A spring tensions a robot's track by pushing a long M6 screw against this part, which sits across the track frame. Turning it by half a turn must release the track.

- Frame: 20 mm thick, 12 mm bore. An 11 mm bore crosses it at mid-thickness, along the screw.
- The screw's head, 10 mm across, rests 5 mm from the bore's axis when the track is taut, and must be able to move 6 mm further when it is slack. It must rest stably in both positions.
- With the track taut, a 5 mm key has to pass through the part to the screw.
- Force 670 N, rising to 1.5 kN when a stone drives the frame back.
- Worked from outboard by a gloved hand or with a key; kept in by a split ring of 1.6 mm wire on the inboard side.
- Mud. 160 a year.

A cam with two flats meets this: the screw's head rests square on either and cannot turn it. The pin is turned from pre-hardened 42CrMo4, then milled and cross drilled, with a zinc flake coat.

The shank is 11.9 mm. One flat lies 5 mm from the axis. The other is cut 1 mm past the axis, which gives the 6 mm of travel; it is 11 mm long, so the 10 mm head can enter.

That leaves a web 4 mm thick with a 6 mm hole for the key, the weakest section. Across the 11 mm bore, 1.5 kN spread over the 10 mm head bends it with 1,500 × (11 / 4 − 10 / 8) = 2.3 N m. The metal beside the hole tapers with the round shank, and its section modulus at the thin edge is only 6.7 mm³. It sees about 340 MPa, which pre-hardened steel carries.

Outboard is a 30 mm knob with a socket for an 8 mm key. To leave the taut flat, the cam must push the head back over an edge 3.2 mm off the axis, which takes 670 × 3.2 = 2.1 N m before friction. A glove that pinches the smooth knob with 100 N at a friction of 0.3 gives only 100 × 0.3 × 30 = 0.9 N m, so a hand alone cannot release the track: it takes the key. Inboard, an 8 mm tail has a 4 mm hole for the ring. A 3 mm hole would be too small: the ring's two turns lie side by side and need 2 × 1.6 = 3.2 mm.

The part in FreeCAD (millimetres):

```python
"""Lock pin. A cam between the frame and the tension screw. It rests on either flat: half a turn lets the screw back by 6 mm, which frees the spring and slackens the track."""

import math
import FreeCAD as App
import Part
from FreeCAD import Vector

FRAME_T = 20
LOCK_D = 12
CAM_FLATS = (5, -1)
KNOB_TOP = 20
CAM_HOLE = 6  # lets a 5 key through the cam to the tension screw
X, Z = Vector(1, 0, 0), Vector(0, 0, 1)


def broken(profile):
    """A profile's points; a third number is the chamfer at that corner."""
    points = []
    for k, (r, z, *size) in enumerate(profile):
        if not size:
            points.append((r, z))
            continue
        for other in (profile[k - 1], profile[(k + 1) % len(profile)]):
            share = size[0] / math.dist((r, z), other[:2])
            points.append((r + (other[0] - r) * share, z + (other[1] - z) * share))
    return points


def turned(profile):
    """Revolves a profile of (radius, z) about an upright axis."""
    points = [Vector(r, 0, z) for r, z in broken(profile)]
    section = Part.Face(Part.makePolygon(points + points[:1]))
    return section.revolve(Vector(0, 0, 0), Z, 360)


RING_Z, LOCK_R = -FRAME_T / 2 - 2.5, LOCK_D / 2 - 0.05
LOCK_PIN_PROFILE = [(0, -18), (4, -18, 1), (4, -FRAME_T / 2), (LOCK_R, -FRAME_T / 2, 1), (LOCK_R, FRAME_T / 2), (15, FRAME_T / 2, 0.5), (15, KNOB_TOP, 1.5), (0, KNOB_TOP)]

pin = turned(LOCK_PIN_PROFILE)
for side, flat, length in zip((-1, 1), CAM_FLATS, (FRAME_T, 11)):
    middle = side * (flat + LOCK_D / 2)
    corner = Vector(middle - LOCK_D / 2, -LOCK_D, -length / 2)
    pin = pin.cut(Part.makeBox(LOCK_D, 2 * LOCK_D, length, corner))

# socket for an 8 key, its corners relieved
angles = [math.radians(60 * k) for k in range(6)]
corner_r = 4.05 / math.cos(math.radians(30))
corners = [Vector(corner_r * math.cos(a), corner_r * math.sin(a), KNOB_TOP - 5) for a in angles]
socket = Part.Face(Part.makePolygon(corners + corners[:1])).extrude(Vector(0, 0, 5))
reliefs = [Part.makeCylinder(1.35, 5, Vector(3.5 * math.cos(a), 3.5 * math.sin(a), KNOB_TOP - 5)) for a in angles]
pin = pin.cut(socket.multiFuse(reliefs).removeSplitter())

# takes both turns of the split ring, 3.2 side by side
pin = pin.cut(Part.makeCylinder(4 / 2, 10, Vector(-5, 0, RING_Z), X))
pin = pin.cut(Part.makeCylinder(CAM_HOLE / 2, sum(CAM_FLATS) + 2, Vector(-CAM_FLATS[0] - 1, 0, 0), X))

result = pin.removeSplitter()
Part.show(result)
```
